- Carries the type and maker's data on a small air gripper.
- It goes on a flat, anodised broad face. Datum: the middle of the face's lower edge. Free area: 17 mm to each side and from 1 to 29 mm up.
- The housing will have a recess cut to the label's outline, 0.25 mm wider all round and 0.5 mm deep, with an end mill. The label must lie below the surface, because this face may be bolted flat against a machine.
- It meets grease, wiping and handling, but no load.
- 1,000 a year; the print is laid out separately.

Polyester film stands up to grease and wiping and comes with adhesive on its back, so the label needs no other fixing. A steel-rule die cuts the outline at little cost.

The blank is 26 x 15.5 mm, which leaves a clear margin of face around it for the recess. At 0.3 mm thick it lies 0.2 mm below the surface, so a machine plate bolted to this face does not touch it.

The corners have a 4 mm radius. An end mill leaves round corners in the recess, and this radius lets a stout cutter follow the outline. Round corners also lift less easily than sharp ones when the face is wiped.

The model, in FreeCAD:

```python
"""Label, from the middle of its back, with y up the face and z out of it.

This point lies on the recess's floor, 12.5 mm above the face's lower edge.
"""

import FreeCAD as App
import Part
from FreeCAD import Vector

LABEL_L, LABEL_H, LABEL_R, LABEL_T = 26, 15.5, 4, 0.3

label = Part.makeBox(LABEL_L, LABEL_H, LABEL_T, Vector(-LABEL_L / 2, -LABEL_H / 2, 0))
corners = [
    e for e in label.Edges
    if e.BoundBox.ZLength > LABEL_T / 2
]
label = label.makeFillet(LABEL_R, corners)

result = label
Part.show(result)
```
